Holds the video antenna upright in the tail of a quadcopter's top body. The antenna is what gets hit in crashes and in the box, so it must be able to bend over and come back.

From the middle of the top face of the craft's base plate, y aft, z up, mm:
- Antenna stem: 3.1 in diameter, foot at y 28.5, z 26.6, leaning 38.5° aft.
- Slot in the body from y 27 to 51.6: 7.8 wide in front, 6.6 behind at z = 22.6, opening upward by 0.6° a side. Its corners are rounded there, 3.7 in front and 3.1 behind.
- Slot walls: top edge at z 39.2 at the front, falling 0.39 per mm aft; lower edge at 34.5, falling 0.35 per mm.
- Between y 32.4 and 40.8 the walls run further down to a bridge, where a damper 6.8 wide reaches z = 24.1. It must stay free.
- Fitted from above by hand, no glue, replaceable.
- 10,000 a year.

Bending over and coming back asks for an elastomer, and a part that snaps in by hand asks for the same. I mould it in TPU, in a mould of two halves with a slide pin for the bore.

It is a plug that fills the slot from y 26.8 to 44.6, slightly wider than the slot, so it sits without rattle. A flange on top, 10.8 mm wide and 0.7 mm thick, rests on the sloping roof. Underneath, two pairs of barbs catch the slot walls' lower edge, one pair ahead of the bridge and one behind it, where those walls end. An arch cut into the underside keeps clear of the damper.

The bore is 2.9 mm for the 3.1 mm stem. Two inner rings narrow it to 2.6 mm and do most of the gripping, so the antenna pushes in by hand and can be pulled out again.

The mount alone doesn't let the antenna bend right over. Between the slot walls the stem has about 2.3 mm of TPU on each side, along 5.5 mm of its length. Squeezed to half, that lets a stiff stem lean by atan(1.15 / 2.75) = 23° sideways, and then the walls stop it. The other 67° at least must come from the stem itself, above the flange, so I ask the designer who chooses the antenna for a flexible stem that springs back. Such a stem bends before it squeezes the TPU that far, so I reckon with the whole 90° in the stem. It has 16.5 mm to bend in, from the flange to the collar under the antenna's cap, which makes a radius of 16.5 / 1.57 = 10.5 mm. A thin coaxial cable in a firm polyurethane jacket suits that: the jacket stretches by 1.55 / 10.5 = 15% and comes back. It stays 3.1 mm outside, for which the mount is bored, and is gripped close above the flange to push it in.

The part in build123d (millimetres):

```python
"""Antenna mount. Soft plug that snaps into the tail slot."""

from build123d import *

SIDES = (1, -1)
DRAFT = 0.6
ROOF = [(-21, 47.6), (13, 44.7, 55), (60, 26.3)]
ANTENNA_PLUG, ANTENNA_BARBS = (26.8, 44.6), [(30.8, 31.8), (42.8, 27.5)]   # the antenna mount in the tail slot, with a pair of barbs on each side of the bridge
ANTENNA_RINGS = (5.5, 9.5)                  # along its bore
ANTENNA_ROOT = (28.5, 26.6)
ANTENNA_LEAN = 38.5
STEM_D = 3.1                                # a flexible stem, for the slot lets a stiff one lean only 23 degrees sideways


def outline(points, plane=Plane.XY):
    """A closed outline through (u, v) or (u, v, corner radius)."""
    corners = [tuple(p[:2]) for p in points]
    if sum(a[0] * b[1] - a[1] * b[0] for a, b in zip(corners, corners[1:] + corners[:1])) < 0:
        corners.reverse()
    with BuildSketch() as sketch:
        Polygon(*corners, align=None)
        for u, v, radius in (p for p in points if len(p) > 2):
            fillet(sketch.vertices().sort_by_distance((u, v, 0))[0], radius)
    return plane * sketch.sketch.face()


def both(half):
    """Half an outline and its mirror image."""
    return [*half, *((-p[0], *p[1:]) for p in reversed(half))]


def level(z):
    return Plane.XY.offset(z)


def side(x):
    return Plane.YZ.offset(x)


UP = (Align.CENTER, Align.CENTER, Align.MIN)
TAIL_SLOPE = Vector(0, ROOF[2][0] - ROOF[1][0], ROOF[2][1] - ROOF[1][1]).normalized()
TAIL_PLANE = Plane(Vector(0, *ROOF[1][:2]) + TAIL_SLOPE * 22.3, (1, 0, 0), Vector(1, 0, 0).cross(TAIL_SLOPE))
ANTENNA_PLACE = Location((0, *ANTENNA_ROOT), (-ANTENNA_LEAN, 0, 0))

with BuildPart() as mount:
    extrude(outline(both([(4.2, ANTENNA_PLUG[0], 3.9), (3.7, ANTENNA_PLUG[1], 1)]), level(39)), -13.2, taper=DRAFT)
    split(bisect_by=TAIL_PLANE, keep=Keep.BOTTOM)
    extrude(outline([(25, 28), (33.5, 28), (35.5, 31.5, 1.5), (38.5, 30.5, 1.5), (41, 25), (25, 25)], side(0)), 5, both=True, mode=Mode.SUBTRACT)
    extrude(outline(both([(5.4, -8.6, 4.9), (5, 13, 1.5)]), TAIL_PLANE), 0.7)
    with Locations(*(Location((s * 3.4, *barb), (0, s * 90, 0)) for barb in ANTENNA_BARBS for s in SIDES)):
        Cone(1.4, 0.9, 1.2, align=UP)
    # bore with two rings that grip the stem
    bore = STEM_D / 2 - 0.1
    rings = [p for s in ANTENNA_RINGS for p in ((bore, s - 0.7), (bore - 0.15, s - 0.2), (bore - 0.15, s + 0.2), (bore, s + 0.7))]
    upright = Plane(ANTENNA_PLACE * Plane.XZ.location)
    revolve(outline([(0, 0), (bore, 0), *rings, (bore, 20), (0, 20)], upright), Axis(upright.origin, upright.y_dir), mode=Mode.SUBTRACT)

result = mount.part
```
